Close the lower end of a microphone's tubular grip, so that the microphone, about 335 g, can stand on it and the battery inside cannot rattle. With the tube's end face as datum, the tube is 30 mm outside with a 0.3 mm broken edge, and has an M28 x 2 internal thread 8 mm deep with a 26 mm bore; the 18.6 mm cell ends 6 mm inside and rests on a foam pad, 18 mm across and 6 mm thick, which wants a squeeze of about 30%. It is opened only for service, but without a special tool, sees household floors and tables, and is needed 200,000 times a year.

The pad fixes the floor. Squeezed by 30% it is 4.2 mm thick, so the floor must lie 1.8 mm inside the tube's end. With a flange 1 mm thick outside, that makes a floor of 2.8 mm.

This leaves depth for a coin slot, 2.4 mm wide and 1.7 mm deep, with 1.1 mm of plastic above it. A one-euro coin, 2.33 mm thick, has only 0.07 mm to spare there, which the lacquer on both walls can use up; a two-euro coin, 2.20 mm thick, has 0.2 mm and fits.

The male thread is 6 mm long, three turns, and has a lead-in at its tip. Its crest is 27.5 mm across, so there is 0.25 mm of radial play for moulding error and coating. Behind the thread's root, about 2 mm of wall surrounds the pad.

I mould it in ABS, with two slides that form the thread from the sides, so nothing has to unscrew in the tool. It is metallised and lacquered blue. The flange, 29.2 mm across, stays inside the tube's edge.

CAD program (CadQuery, mm):

```python
"""End cap. z = 0 is the flange's underside, on which the microphone stands; the tube's end face lies at z = 1, and z runs up into the tube."""

from math import radians, tan
import cadquery as cq

PLAY = 0.2  # draft of the hollow: what its radius gains from the floor to z = 12
SEAM = 0.1  # how far under the thread's root the lead-in starts
PITCH, THREAD_DEPTH, CREST = 2, 1.1, 0.35
THREAD_PLAY, TIGHT = 0.25, 0.12  # off the male's radius, and how far it is drawn onto one flank
HANDLE_THREAD = 28
FOOT_D, FOOT_H = 29.2, 1
PLUG_L = 6
FOOT_FLOOR, COIN_D, COIN_T, COIN_DEPTH = 2.8, 24, 2.4, 1.7  # a coin turns the end cap
SPIGOT_BORE = 21


def threaded(r, z0, z1, phase):
    """A threaded rod, whose crest passes the +x side at the height phase."""
    foot, root = CREST / 2 + THREAD_DEPTH * tan(radians(30)), r - THREAD_DEPTH
    rails = [
        cq.Wire.makeHelix(PITCH, PITCH / 4, x, center=cq.Vector(0, 0, z0 + (phase - z0) % PITCH + z)).Edges()[0]
        for x, z in [(root, -foot), (r, -CREST / 2), (r, CREST / 2), (root, foot), (root, PITCH - foot)]
    ]
    quarter = [cq.Face.makeRuledSurface(a, b) for a, b in zip(rails, rails[1:])]
    skin = cq.Shell.makeShell([
        face.moved(cq.Location(cq.Vector(0, 0, k * PITCH / 4), cq.Vector(0, 0, 1), 90 * k))
        for k in range(-12, 4 * int((z1 - z0) / PITCH + 2))
        for face in quarter
    ])
    blank = cq.Solid.makeCylinder(r + 1, z1 - z0, cq.Vector(0, 0, z0))
    return min(blank.split(skin).Solids(), key=lambda part: part.BoundingBox().xlen)


def stud(d, foot, tip, phase):
    """A male thread between two heights, with a lead-in at its tip."""
    r = d / 2 - THREAD_PLAY
    lead_in = cq.Solid.makeCone(
        r - THREAD_DEPTH - SEAM, r - THREAD_DEPTH + d / 2, d / 2,
        cq.Vector(0, 0, tip), cq.Vector(0, 0, foot - tip),
    )
    rod = threaded(r, min(foot, tip), max(foot, tip), phase)
    return cq.Workplane(obj=rod).intersect(cq.Workplane(obj=lead_in))


hollow = (
    cq.Workplane("XZ")
    .polyline([(0, FOOT_FLOOR), (SPIGOT_BORE / 2, FOOT_FLOOR), (SPIGOT_BORE / 2 + PLAY, 2 * PLUG_L), (0, 2 * PLUG_L)])
    .close()
    .revolve(360, (0, 0, 0), (0, 1, 0))
    .faces("<Z").edges().fillet(0.5)
)

coin = (
    cq.Workplane("XZ", origin=(0, 0, COIN_DEPTH - COIN_D / 2))
    .circle(COIN_D / 2)
    .extrude(COIN_T / 2, both=True)
)

plug = (
    cq.Workplane("XY")
    .circle(FOOT_D / 2)
    .extrude(FOOT_H)
    .faces("<Z").edges().fillet(0.5)
    .union(stud(HANDLE_THREAD, FOOT_H, FOOT_H + PLUG_L, FOOT_H - TIGHT))
    .cut(hollow)
    .cut(coin)
)

result = plug
```
